When a crane lifts our target aeroplane, the main lug sits a little ahead of the centre of gravity. A second sling leg levels the aeroplane from a point behind it, and that point is your part.

It stands on the flange of a fuselage frame, 1.5 mm aluminium, which has two 5.5 mm holes 22 mm apart across the fuselage. The underside of the flange can be reached during assembly. The part passes up through a 36 mm wide slot in the wing, whose top is 31 mm above the flange. The sling's hook is 15 mm thick and needs 50 mm of height above the wing.

The pull is 250 N, up to 5 degrees off the square to the flange. The part stays outdoors and is painted. Yearly need: 1,500.

Two holes and a hook suggest a plain U of rod. I bend 5 mm mild steel round an 11 mm radius, measured to its centre line, so the legs drop straight into the holes and leave 17 mm between them for the hook. The top is 90 mm above the flange. Under the bend that leaves 54 mm over the wing.

Each leg has an M5 thread 18 mm long, from 11 mm below the flange to 7 mm above. A thin nut on top and a lock nut underneath clamp the flange, so the sheet isn't left to carry a loose rod.

Straight pull is trivial. Off-axis pull is what counts: 250 N at 5 degrees is 22 N sideways, 85 mm up. At the thread roots of both legs that makes about 146 MPa, against 235. The slant has little to spare: at about 8 degrees the roots reach 235, and the sling starts to bend it.

CAD program (build123d, mm):

```python
"""Loop."""

from build123d import *

LOOP_LEG = 11
LOOP_WIRE = 5
LOOP_TOP = 90
LOOP_FOOT = -11

with BuildPart() as loop:
    with BuildLine(Plane.XZ) as wire:
        knee = LOOP_TOP - LOOP_WIRE / 2 - LOOP_LEG
        Line((LOOP_LEG, LOOP_FOOT), (LOOP_LEG, knee))
        CenterArc((0, knee), LOOP_LEG, 0, 180)
        Line((-LOOP_LEG, knee), (-LOOP_LEG, LOOP_FOOT))
    with BuildSketch(Plane((LOOP_LEG, 0, LOOP_FOOT))):
        Circle(LOOP_WIRE / 2)
    sweep(path=wire.wire())

result = loop.part
```
